The lid of a small clock's chassis carries a bowl of sand on springs and shields the circuits below from spilt grains. One piece is wanted. Datum: the bowl's centre.

- It lies on two walls, 3 mm thick, centred at y ±51. Each has two keys standing up, 6 mm long, 3 mm wide and 2.6 mm high, at x ±20.5.
- M4 hexagon screws, 7 mm over the flats, pass down outside the walls at (-1.5, ±55.5) and pull with 40 N each.
- The bowl's spring carrier is screwed on top with M3 at (±16, ±43.5). Bowl and sand weigh 0.5 N, and the carrier takes the spring forces itself.
- Blocks of 12 x 9.5 mm are glued on top at (±20.5, ±53.5) and must lie flat.
- The lid lifts straight up for service, with the bowl still on it.

Bowl and sand put half a newton on a 99 mm span, which is next to nothing. The M4 screws load the sheet far more: 40 N, 3 mm outside the wall, makes 120 N mm. If only 20 mm of the width carries that, the stress is 6 x 120 / (20 x 3²) = 4 MPa, and MDF bears over 20. The middle bows up by about 0.4 mm, but the sheet rises only 0.14 mm at the carrier's screws, close to the walls. So stiffness isn't the question; keys, screws and a closed surface are. I cut it by laser from 3 mm MDF. The keys stand 2.6 mm high and stay 0.4 mm below the top, so the glued blocks lie flat over them.

Four slots of 6.2 x 3.2 mm locate the lid on the walls, and the two M4 screws in 4.3 mm holes only press it down. Take those out and it lifts off upright.

The plate is 61 x 121.5 mm. Its ends reach 60.75 mm from the middle, which puts 3.1 mm of sheet outside each M4 hole. Between the walls there is no opening except the four 3.2 mm holes for the carrier's screws, and those are filled once it is fitted. Spilt sand that lands on the plate therefore can't fall through it. There is a notch of 7 x 3 mm near each corner.

The model, in CadQuery:

```python
"""Tray plate."""

import cadquery as cq

SHEET = 3
PLAY = 0.2  # in the slots for the keys
M4_HOLE = 4.3
M3_HOLE = 3.2
WALL_Y = 51
TOP_TAB = (6, 2.6)  # length and height of the walls' keys, one under each glued block
TRAY_X, TRAY_SIZE = -1.5, (61, 121.5)
TRAY_NOTCH, TRAY_NOTCH_X = (7, 3), 19.5
TIE_Y = 55.5  # head and nut reach over the wall's edge
REST_AT = (20.5, 53.5)
CARRIER_SCREW_AT = (16, 43.5)
SIDES = (-1, 1)
CORNERS = [(-1, -1), (1, -1), (1, 1), (-1, 1)]
TIE_SCREWS = [(TRAY_X, side * TIE_Y) for side in SIDES]
CARRIER_SCREWS = [(sx * CARRIER_SCREW_AT[0], sy * CARRIER_SCREW_AT[1]) for sx, sy in CORNERS]

plate = (
    cq.Workplane("XY")
    .pushPoints([(TRAY_X, 0)])
    .rect(*TRAY_SIZE)
    .extrude(SHEET)
    .pushPoints([(TRAY_X + sx * TRAY_NOTCH_X, sy * (TRAY_SIZE[1] - TRAY_NOTCH[1]) / 2) for sx, sy in CORNERS])
    .rect(*TRAY_NOTCH)
    .cutBlind(SHEET)
    .rarray(2 * REST_AT[0], 2 * WALL_Y, 2, 2)
    .rect(TOP_TAB[0] + PLAY, SHEET + PLAY)
    .cutBlind(SHEET)
    .pushPoints(TIE_SCREWS)
    .circle(M4_HOLE / 2)
    .cutBlind(SHEET)
    .pushPoints(CARRIER_SCREWS)
    .circle(M3_HOLE / 2)
    .cutBlind(SHEET)
)

result = plate
```
